Datum: the stator's rear face and the shaft's axis; z runs rearwards, y up.

- Closes a 42 mm square stepper motor, carries its rear bearing and holds the encoder.
- Stator: corners on a 50.39 mm circle. Four M3 x 50 tie screws on a 31 mm square, heads seated at z 9.5.
- Windings: 37 mm octagon, open 25.4 mm inside, up to z 5.7.
- Phase header, 12.5 x 4.1 mm at y 16.4, reaches z 12.7; plugged from behind.
- Bearing: 16 mm outside, inner ring 7.6 mm, rear face at z 9.05. A washer, 1.75 mm fitted, pushes its outer ring forward.
- Shaft: 5 mm, with an 8 mm magnet hub from z 13.5 to 20.5, facing the angle chip under the encoder board.
- Hard pushes on the shaft must stop after 0.4 mm.
- Encoder board: underside at z 23.2, three M2 screws at radius 10.3, at 30°, 150° and 270°.
- Encoder housing: opening 35.9 mm across, its corners filled in beyond x ±15.4 and y ±8.3; M2.5 screws at (±18.3, ±11.2) in 2.9 mm holes; 0.5 mm gasket, squeezed 20%.
- Air gap 0.07 mm; IP65.
- 20,000 yearly.

With a 0.07 mm air gap, the bearing must be true to the stator without adjustment. So the 50.4 mm register in the corner lugs and the 16.01 mm bearing seat are cut in one set-up. The rest of the shape, with its pocket, hub and posts, is cheapest as an aluminium A380 die casting with 3° of draft in the pocket.

The seat's floor lies at 10.8, which leaves the washer its 1.75 mm. Inside the washer a ring of 8.0 mm stands up to 9.45, 0.4 mm behind the bearing's inner ring. That is the stop for hard pushes.

A drafted window, 13.6 x 5.0 mm at the pocket's floor, lets the phase header through.

At the rear, a 35.6 mm spigot centres the housing sideways and keeps it from sitting high. The header's window takes away the spigot's upper flank, so downwards only the screws in their 2.9 mm holes hold the housing, to 0.2 mm. The housing rests on a step 0.4 mm above the gasket face, so metal and not screw torque sets the 20% squeeze. Above the header's window, the step would be a lip only 0.2 mm thick and 0.4 mm high, which could tear off and drop in beside the header. So the step is milled away there to the gasket face, z 12.8, across the window's 13.5 mm.

Three posts, 4.4 mm across at the top, rise to 23.2 and carry the encoder board.

The part in FreeCAD (millimetres):

```python
"""Rear shield."""

import FreeCAD as App
import Part
from FreeCAD import Vector
from math import cos, pi, radians, sin, tan

FRAME, CORNER, CORNER_R = 42.0, 3.4, 2.0
BOLT_SQUARE = 31.0  # NEMA 17
OUTER_DRAFT = 0.5
POCKET_DRAFT = 3.0
CORE_DRAFT = 2.0
GATE_STOCK = 0.7
CAST_R = 0.8
LEAD_IN = 0.3
PITCH = {2: 0.4, 2.5: 0.45, 3: 0.5}
DRILL_POINT = 140
FLANGE_L, LUG_H = 12.0, 1.6
REGISTER_D = 50.4  # JS7, on the stack's corners, which are ground to js6
POCKET_AF, POCKET_R = 38.0, 2.0  # room for the coil heads
HUB_D = 20.5
SEAT_D = 16.01  # H7
SHEET_T, STATOR_SHEETS = 0.5, 69
STACK_L = SHEET_T * STATOR_SHEETS
TIE_HOLE_D = 3.3
HEADER_R = 16.4
SHIELD_Y, SHIELD_L = FLANGE_L + STACK_L, 12.8
SHIELD_POCKET, REAR_HUB_TOP, REAR_SEAT_FLOOR = 10.3, 3.8, 10.8
WASHER_FITTED = 1.75
END_FLOAT, THRUST_STOP_D, THRUST_STOP_BORE = 0.4, 8.0, 5.7  # a push on the shaft ends with the rear inner ring on this stop, 1.1 short of the angle chip
THRUST_STOP_TOP, HUB_RECESS_D, HUB_RECESS_FLOOR = REAR_SEAT_FLOOR - WASHER_FITTED + END_FLOAT, 10.0, 12.8
SPIGOT_AF, SPIGOT_DIAGONAL, SPIGOT_H = 35.6, 32.6, 1.5
LAND_AF, LAND_DIAGONAL = 38.0, 35.0  # the housing seats on this step, which sets the gasket's squeeze at 20%
TIE_SEAT = 9.5
TIE_COUNTERBORE = 5.8
HEADER_WINDOW, HEADER_WINDOW_R = (14.4, 5.8), 0.8
POST_R, POST_D, POST_ANGLES, POST_THREAD = 10.3, 4.4, (30, 150, 270), 4.8
BOARD_Y = 69.7
GASKET_GAP = 0.4
HOUSING_SCREW_X = 18.3
HOUSING_SCREW_Y = 11.2
HOUSING_THREAD = 4.9


def polar(r, angle):
    return r * cos(radians(angle)), r * sin(radians(angle))


def lean(length, angle):
    """How far a face with this draft moves aside over its length."""
    return length * tan(radians(angle))


def corners(x, y):
    return [(x, y), (-x, y), (-x, -y), (x, -y)]


TIES = corners(BOLT_SQUARE / 2, BOLT_SQUARE / 2)
HOUSING_SCREWS = corners(HOUSING_SCREW_X, HOUSING_SCREW_Y)
POSTS = [polar(POST_R, a) for a in POST_ANGLES]


def rounded(points, radius):
    """A closed wire through the points, with rounded corners."""
    arcs = []
    for i, p in enumerate(points):
        back = (points[i - 1] - p).normalize()
        ahead = (points[(i + 1) % len(points)] - p).normalize()
        half_turn = (pi - back.getAngle(ahead)) / 2
        setback = radius * tan(half_turn)
        middle = p + (back + ahead).normalize() * (radius / cos(half_turn) - radius)
        arcs.append((p + back * setback, middle, p + ahead * setback))
    edges = []
    for i, arc in enumerate(arcs):
        edges.append(Part.LineSegment(arcs[i - 1][2], arc[0]).toShape())
        edges.append(Part.Arc(*arc).toShape())
    return Part.Wire(edges)


def outline(z, across, corner, radius, inset=0.0):
    """A square with cut and rounded corners, at height z, its sides moved in by inset."""
    a = across / 2 - inset
    b = across / 2 - corner - lean(inset, 22.5)
    points = [(a, b), (b, a), (-b, a), (-a, b), (-a, -b), (-b, -a), (b, -a), (a, -b)]
    return rounded([Vector(x, y, z) for x, y in points], radius - inset)


def octagon(z, across, diagonal=None, radius=POCKET_R, inset=0.0):
    return outline(z, across, across - (diagonal or across) * cos(radians(45)), radius, inset)


def loft(start, end):
    return Part.makeLoft([start, end], True, True)


def lathe(profile):
    """Revolves a profile of (radius, height) points."""
    points = [Vector(r, 0, z) for r, z in profile]
    face = Part.Face(Part.makePolygon(points + points[:1]))
    return face.revolve(Vector(0, 0, 0), Vector(0, 0, 1), 360)


def drafted(d, start, end, angle):
    """A round boss or core that is d across at start and narrows toward end."""
    length = abs(end - start)
    way = 1 if end > start else -1
    return Part.makeCone(d / 2, d / 2 - lean(length, angle), length, Vector(0, 0, start), Vector(0, 0, way))


def drill_depth(d, thread):
    """Depth of the drill's tip under a blind thread."""
    return round(thread + 2 * PITCH[d] + (d - PITCH[d]) / 2 / tan(radians(DRILL_POINT / 2)), 2)


def tapped(d, thread):
    """A blind tapped hole with its drill point, from z = 0 down."""
    core, tip = (d - PITCH[d]) / 2, drill_depth(d, thread)
    return lathe([(0, 0), (d / 2, 0), (d / 2, -thread), (core, -thread), (core, core / tan(radians(DRILL_POINT / 2)) - tip), (0, -tip)])


def at_height(shape, z):
    return [e for e in shape.Edges if abs(e.BoundBox.ZMin - z) < 0.01 and abs(e.BoundBox.ZMax - z) < 0.01]


def register():
    """The four corner lugs' bore, which centres the stack, and the face that the stack stands on."""
    r = REGISTER_D / 2
    return lathe([(0, 0), (r, 0), (r, -LUG_H + 2 * LEAD_IN), (r + 2 * LEAD_IN, -LUG_H), (0, -LUG_H)])


def header_window():
    """The way for the phase header, from the stator face to the rear."""
    length = GATE_STOCK + SHIELD_L + SPIGOT_H
    wires = []
    for z, inset in ((-GATE_STOCK, 0), (length - GATE_STOCK, lean(length, CORE_DRAFT))):
        points = corners(HEADER_WINDOW[0] / 2 - inset, HEADER_WINDOW[1] / 2 - inset)
        wires.append(rounded([Vector(x, HEADER_R + y, z) for x, y in points], HEADER_WINDOW_R - inset))
    return loft(*wires)


plateau = SHIELD_L + SPIGOT_H
post_top = BOARD_Y - SHIELD_Y

# frame with its corner lugs
frame = (FRAME, CORNER, CORNER_R)
body = loft(outline(0, *frame), outline(SHIELD_L, *frame, lean(SHIELD_L, OUTER_DRAFT)))
lugs = loft(outline(0, *frame), outline(-LUG_H, *frame, lean(LUG_H, POCKET_DRAFT)))
shield = body.fuse(lugs).cut(register())

# pocket and hub
pocket_inset = lean(SHIELD_POCKET + GATE_STOCK, POCKET_DRAFT)
pocket = loft(octagon(-GATE_STOCK, POCKET_AF), octagon(SHIELD_POCKET, POCKET_AF, inset=pocket_inset))
hub = drafted(HUB_D, SHIELD_POCKET, REAR_HUB_TOP, POCKET_DRAFT)
shield = shield.cut(pocket).fuse(hub).removeSplitter()
shield = shield.makeFillet(CAST_R, at_height(shield, SHIELD_POCKET))

# land, spigot and posts
land = Part.Face(octagon(SHIELD_L, LAND_AF, LAND_DIAGONAL)).extrude(Vector(0, 0, GASKET_GAP))
# no step above the header's window, where it would be a lip 0.2 thick
land = land.cut(Part.makeBox(HEADER_WINDOW[0], 2, SPIGOT_H, Vector(-HEADER_WINDOW[0] / 2, HEADER_R + HEADER_WINDOW[1] / 2 - 1, SHIELD_L)))
spigot = Part.Face(octagon(SHIELD_L + GASKET_GAP, SPIGOT_AF, SPIGOT_DIAGONAL)).extrude(Vector(0, 0, SPIGOT_H - GASKET_GAP - LEAD_IN))
# the spigot's lead-in
lead_in = loft(octagon(plateau - LEAD_IN, SPIGOT_AF, SPIGOT_DIAGONAL), octagon(plateau, SPIGOT_AF, SPIGOT_DIAGONAL, inset=LEAD_IN))
post = drafted(POST_D + 2 * lean(post_top - plateau, CORE_DRAFT), plateau, post_top, CORE_DRAFT)
posts = [post.translated(Vector(x, y, 0)) for x, y in POSTS]
shield = shield.fuse([land, spigot, lead_in] + posts).removeSplitter()

# bearing seat with a lead-in at its mouth, and room for the wave washer around the thrust stop
seat = lathe([
    (0, REAR_HUB_TOP),
    (SEAT_D / 2 + LEAD_IN, REAR_HUB_TOP),
    (SEAT_D / 2, REAR_HUB_TOP + LEAD_IN),
    (SEAT_D / 2, REAR_SEAT_FLOOR),
    (THRUST_STOP_D / 2, REAR_SEAT_FLOOR),
    (THRUST_STOP_D / 2, THRUST_STOP_TOP),
    (0, THRUST_STOP_TOP),
])
shield = shield.cut(seat)
shield = shield.cut(drafted(HUB_RECESS_D, plateau, HUB_RECESS_FLOOR, 8))
shield = shield.cut(drafted(THRUST_STOP_BORE + 2 * lean(HUB_RECESS_FLOOR - THRUST_STOP_TOP, 5), HUB_RECESS_FLOOR, THRUST_STOP_TOP, 5))
shield = shield.cut(header_window())

# screw holes
holes = []
for x, y in TIES:
    holes.append(Part.makeCylinder(TIE_HOLE_D / 2, SHIELD_L + LUG_H, Vector(x, y, -LUG_H)))
    holes.append(Part.makeCylinder(TIE_COUNTERBORE / 2, SHIELD_L - TIE_SEAT, Vector(x, y, TIE_SEAT)))
for x, y in HOUSING_SCREWS:
    holes.append(tapped(2.5, HOUSING_THREAD).translated(Vector(x, y, SHIELD_L)))
for x, y in POSTS:
    holes.append(tapped(2, POST_THREAD).translated(Vector(x, y, post_top)))
for hole in holes:
    shield = shield.cut(hole)

result = shield.removeSplitter()
Part.show(result)
```
